This plate closes the front of a mobile robot's screwed chassis and carries its bumper. 200 a year.

Datum: the chassis's middle plane (x = 0) and the side plates' lower edge (z = 0).

- Side plates: inner faces at x = ±122. Four M4 screws through each, on one vertical line at z = 15, 55, 95 and 135, reach 10 mm in.
- Top plate: rests at z = 156. M5 screws at x = ±85, on the same line, reach 10 mm down.
- Floor: at z = 0.
- Bumper: two 20 mm round posts on the front face, at x = ±50, z = 106, each with an M6 thread in its end.
- Room: 7 mm ahead of the screw line, 30 mm behind it.
- Load: a knock on the bumper's tip pushes one post with 582 N, pulls the other with 332 N and tips them back with 11 N m.
- Outdoors, wet. The shop cannot weld aluminium.

The plate has to tie four neighbours together without welding, so its edges must take threads. I cut it from 10 mm 6061-T6. An M5 thread in the top edge then leaves 2.5 mm of metal on each side; 8 mm plate would leave 1.5.

The outline is a plain 244 × 156 mm rectangle, which a laser cuts in one pass. The edge threads follow in a jig: M4 to 12 mm and M5 to 11.5 mm, both deeper than their screws reach. Two 6.6 mm holes let M6 screws pass from behind into the posts.

The pushed post bends the plate most. The near side plate reacts with 312 N at 72 mm, or 22.5 N m. If only a 50 mm strip across the hole carried this, the stress would be 22.5 N m / 723 mm³ = 31 MPa, and the tipping would add 16 MPa across it, far below yield. I therefore add no ribs. Powder coat protects it from the wet.

CAD program (CadQuery, mm):

```python
"""Front plate. Here z counts from the ground, 125 mm below the side plates' lower edge; y = 0 is the screw line, and +y the front."""

import cadquery as cq

SIDES = (1, -1)
PITCH = {2.5: 0.45, 3: 0.5, 4: 0.7, 5: 0.8, 6: 1, 8: 1.25}  # ISO 261 coarse
TAP_DRILL = {2.5: 2.05, 3: 2.5, 4: 3.3, 5: 4.2, 6: 5, 8: 6.8}
CLEAR = {2.5: 2.9, 3: 3.4, 4: 4.5, 5: 5.5, 6: 6.6, 8: 9}  # ISO 273 medium

FRAME_X, FRAME_Z, PLATE_T = 132, (125, 281), 10
INNER_X = FRAME_X - PLATE_T
END_SCREWS_Z = (140, 180, 220, 260)
END_TOP_SCREWS = [(s * 85, 0) for s in SIDES]
BUMPER_POST = (50, 231, 20)  # x, z, diameter


def tapped(d, depth, workplane):
    """Blind threads, drilled three pitches deeper."""
    r, floor = TAP_DRILL[d] / 2, depth + 3 * PITCH[d]
    cutter = (
        cq.Workplane("XZ")
        .polyline([(0, 0), (d / 2, 0), (d / 2, -depth), (r, -depth), (r, -floor), (0, -floor - 0.6 * r)])
        .close()
        .revolve(360, (0, 0), (0, 1))
        .val()
    )
    return workplane.eachpoint(lambda loc: cutter.moved(loc), True)


def make_front_plate():
    end_screws = tapped(4, 12, cq.Workplane("YZ", origin=(INNER_X, 0, 0)).pushPoints([(0, z) for z in END_SCREWS_Z]))
    top_screws = tapped(5, 11.5, cq.Workplane("XY", origin=(0, 0, FRAME_Z[1])).pushPoints(END_TOP_SCREWS))
    return (
        cq.Workplane("XY", origin=(0, 0, FRAME_Z[0]))
        .box(2 * INNER_X, PLATE_T, FRAME_Z[1] - FRAME_Z[0], centered=(True, True, False))
        .cut(end_screws)
        .cut(end_screws.mirror("YZ"))
        .cut(top_screws)
        .copyWorkplane(cq.Workplane("XZ", origin=(0, -PLATE_T / 2, 0)))
        .pushPoints([(s * BUMPER_POST[0], BUMPER_POST[1]) for s in SIDES])
        .hole(CLEAR[6])
    )


result = make_front_plate()
```
